Please design the leg that holds one end of a field robot's wheel axle. Two stand either side of an 800 mm wheel, welded under a horizontal crown plate.

Datum is the wheel axis. The crown's underside is 612 mm above it, with room for a leg 230 mm wide along the travel. The axle ends in a 20 mm threaded stub with a shoulder that the leg is clamped against. The wheel must come out on the farm without spreading the legs. Below the axis, stay within 50 mm. On the chain side a guard is held by two M6 screws, 80 mm up and 50 mm along, and 100 mm up on the centre line. Motor brackets will be cut to fit the leg's edge and welded to it, 245 to 377 mm up.

From the ground, each leg takes up to 3.8 kN upward, 0.59 kN sideways and 0.75 kN along the travel. At full torque the chain also pulls the axle toward the motor, about 50° above level, with 4.7 kN, of which the chain side's leg takes 3.9 kN. Mud and wet crop. Mass counts. We need 120 a year.

Sideways load decides the thickness, because a flat leg is weakest that way. I cut it from 15.9 mm S235 plate by laser, which needs no tooling at 120 a year and makes the outline, slot and windows in the same pass. The two screw holes are narrower than half the plate's thickness, too narrow for a dependable laser cut, so the laser only marks them and they are drilled.

The leg widens from 124 mm at the foot to 200 mm at the crown, as the bending grows upward. Two windows take out about 4.3 kg. Beside the top of the upper one, 70 mm of plate remains. With the axle end taken as a hinge, 0.59 kN × 562 mm gives about 330 N m there, or 110 MPa. The chain's pull runs in the leg's plane and ends at the motor brackets, below this section. Taken as level and added to the 0.75 kN, it bends each strip beside the lower window, 37 mm wide at its narrowest, with 2.33 kN × 98 mm = 230 N m, or 62 MPa. The whole leg's edgewise bending adds about 15 MPa there and the sideways load 61 MPa, so about 140 MPa in all, against the 235 MPa at which S235 yields.

The axle sits in a 20.5 mm slot that is open at the bottom. The stub bears on the slot's closed top, so the robot's weight doesn't rely on the nut's grip, and the wheel drops out once the robot is jacked up, the chain is off and the nuts are slack. The window corners have 18 mm radii to keep stress down. Two 6.6 mm holes take the guard's screws. Both legs are cut alike, so there is one part to stock.

CAD program (FreeCAD, mm):

```python
"""Fork leg, drawn lying flat: the wheel axis passes through the origin, x runs along the travel, y points up and z is the thickness."""

import math
import FreeCAD as App
import Part
from FreeCAD import Vector

P16 = 15.88
CLEAR = {3: 3.4, 4: 4.5, 5: 5.5, 6: 6.6, 8: 9, 10: 11, 12: 13.5, 14: 15.5, 20: 20.5}
WHEEL_R = 400
STUB_D = 20
FORK_Z, LEG_DROP, LEG_TOP, LEG_FOOT = 1012, 35, 100, 62
LEG_WINDOWS = ((130, 326, 26, 46), (380, 562, 52, 62))  # from, to, half widths
GUARD_SCREWS = [(50, 80), (0, 100)], [(230, 296)]  # in the leg; the second set is in a motor bracket, not in this part


def contour(*corners):
    """A face through corners (x, y), or (x, y, radius) where they are rounded."""
    points, runs = [Vector(c[0], c[1], 0) for c in corners], []
    for k, corner in enumerate(corners):
        p, r = points[k], corner[2] if len(corner) > 2 else 0
        back, on = (points[k - 1] - p).normalize(), (points[(k + 1) % len(points)] - p).normalize()
        half = back.getAngle(on) / 2
        cut = r / math.tan(half)
        runs.append((p + back * cut, p + (back + on).normalize() * (r / math.sin(half) - r), p + on * cut) if r else (p,))
    edges = []
    for run, after in zip(runs, runs[1:] + runs[:1]):
        if len(run) > 1:
            edges.append(Part.Arc(*run).toShape())
        if (after[0] - run[-1]).Length > 1e-6:
            edges.append(Part.LineSegment(run[-1], after[0]).toShape())
    return Part.Face(Part.Wire(edges))


def holes(d, points):
    """Cylinders for round holes through the plate."""
    return [Part.makeCylinder(d / 2, P16, Vector(x, y, 0)) for x, y in points]


top = FORK_Z - WHEEL_R
thickness = Vector(0, 0, P16)
leg = contour((-LEG_FOOT, -LEG_DROP, 22), (LEG_FOOT, -LEG_DROP, 22), (LEG_TOP, top), (-LEG_TOP, top)).extrude(thickness)

cutouts = []
for low, high, narrow, wide in LEG_WINDOWS:
    window = contour((-narrow, low, 18), (narrow, low, 18), (wide, high, 18), (-wide, high, 18))
    cutouts.append(window.extrude(thickness))

# the axle's stub bears on the top of this slot
slot_r = CLEAR[STUB_D] / 2
slot_top = STUB_D / 2
slot_y = slot_top - slot_r
slot_low = slot_top - 2 * LEG_DROP  # below the foot, so the slot is open
a, b = Vector(-slot_r, slot_y, 0), Vector(-slot_r, slot_low, 0)
c, d = Vector(slot_r, slot_low, 0), Vector(slot_r, slot_y, 0)
slot = Part.Wire([
    Part.LineSegment(a, b).toShape(),
    Part.LineSegment(b, c).toShape(),
    Part.LineSegment(c, d).toShape(),
    Part.Arc(d, Vector(0, slot_top, 0), a).toShape(),
])
cutouts.append(Part.Face(slot).extrude(thickness))

cutouts += holes(CLEAR[6], GUARD_SCREWS[0])

result = leg.cut(cutouts)
Part.show(result)
```
